At each of a 160 A breaker's six terminals, a bolt clamps the cable lug onto a copper strap. That makes 300,000 bolts a year.

- The electrician tightens it to 10 N m from the front, in a pocket 21 mm wide, and may retighten it later.
- From the head downward it passes a spring washer (8.1 mm bore, 12.7 outside, 2 thick), a plain washer 1.6 thick, the lug's palm, and the strap, 2.5 thick. The holes in lug and strap are 8.4 mm.
- The palm's thickness depends on the cable.
- A captive M8 steel nut, 6.8 mm high, lies directly under the strap.
- Below the nut, a bore at least 10 mm wide is free for another 24 mm.
- Indoors, in air of up to 40 °C.

At 10 N m an M8 bolt clamps with about 10 / (0.2 × 0.008) = 6.2 kN. On its 36.6 mm² of thread that is 171 MPa, far below the 640 MPa at which class 8.8 yields. Boron steel is cold headed, thread rolled and hardened to that class; at 300,000 a year this wastes almost no metal. Zinc plating is enough indoors.

The shank is 20 mm long. Washers, strap and nut take 2 + 1.6 + 2.5 + 6.8 = 12.9 mm, so the nut's thread stays full with palms up to 7.1 mm thick. With a thin palm the end simply runs on into the free bore.

A 6 mm hexagon socket, 4.5 mm deep, lets a key work straight from the front, without a spanner swinging in the pocket. The head is 10.5 mm in diameter and 7 mm high. It bears on 35 mm² of the spring washer, 6,200 / 35 = 177 MPa, which steel carries.

The part in CadQuery (millimetres):

```python
"""Terminal bolt."""

import math

import cadquery as cq

BOLT_HEAD, BOLT_L, BOLT_SOCKET = (10.5, 7), 20, (6, 4.5)

d = 8
length = BOLT_L
head = BOLT_HEAD
socket = BOLT_SOCKET

screw = (
    cq.Workplane("XY")
    .circle(d / 2)
    .extrude(-length)
    .union(cq.Workplane("XY").circle(head[0] / 2).extrude(head[1]))
    .faces(">Z")
    .edges()
    .fillet(head[1] / 10)
)
screw = screw.cut(
    cq.Workplane("XY", origin=(0, 0, head[1]))
    .polygon(6, socket[0] / math.cos(math.pi / 6))
    .extrude(-socket[1])
)

result = screw
```
